- Joins an upright post to the horizontal rail that it stands on, in a test frame.
- Datum: the post's centre line.
- Post: 80 x 80 mm, with four M8 threads in its lower end on a 40 mm square, 20 mm deep.
- Rail: 80 mm wide and flat on top, with two lengthwise slots 40 mm apart that take M8 nuts anywhere. It ends 150 mm outboard of the datum.
- A corner bracket stands on this part at each side of the post, 80 mm wide and reaching 120 mm from the datum. Its two M8 screws lie 80 mm from the datum, over the slots, and go on into the rail.
- The post pulls and pushes with up to about 620 N, reversing for 200,000 cycles.
- Four a year.

The post has threads only in its end and the rail only has slots, so a plate between them takes screws from both sides. It is S235, 6.35 mm thick, laser-cut to 284 x 80 mm.

Four screws go up into the post. Their heads must not stand proud of the face that lies on the rail, so the holes are countersunk to 18 mm from below. That cone is 4.5 mm deep and leaves 1.85 mm of straight hole.

Eight plain 9 mm holes lie over the rail's slots. Those at 80 mm take the brackets' screws. Those at 131 mm hold the plate's ends down outside the brackets; a 14 mm button head there clears the bracket's toe by 4 mm. The plate ends at 142 mm, 8 mm short of the rail's end. It is tumbled and blackened.

The part in CadQuery (millimetres):

```python
"""Foot plate."""

import cadquery as cq

BOTH = (-1, 1)
CELL, POST = 40, 80
FOOT_PLATE_L, FOOT_PLATE_T, FOOT_PLATE_SCREW = 284, 6.35, 131
GUSSET_SCREW = 40


def pm(size):
    return -size / 2, size / 2


PAIR = pm(CELL)
FOOT_PLATE_HOLES = [(s * x, y) for s in BOTH for x in (CELL + GUSSET_SCREW, FOOT_PLATE_SCREW) for y in PAIR]

part = (
    cq.Workplane("XY")
    .box(FOOT_PLATE_L, POST, FOOT_PLATE_T, centered=(True, True, False))
    .edges("|Z")
    .fillet(2)
    .faces(">Z")
    .workplane()
    .pushPoints(FOOT_PLATE_HOLES)
    .hole(9)
    .faces("<Z")
    .workplane()
    .rarray(CELL, CELL, 2, 2)
    .cskHole(9, 18, 90)
)

result = part
```
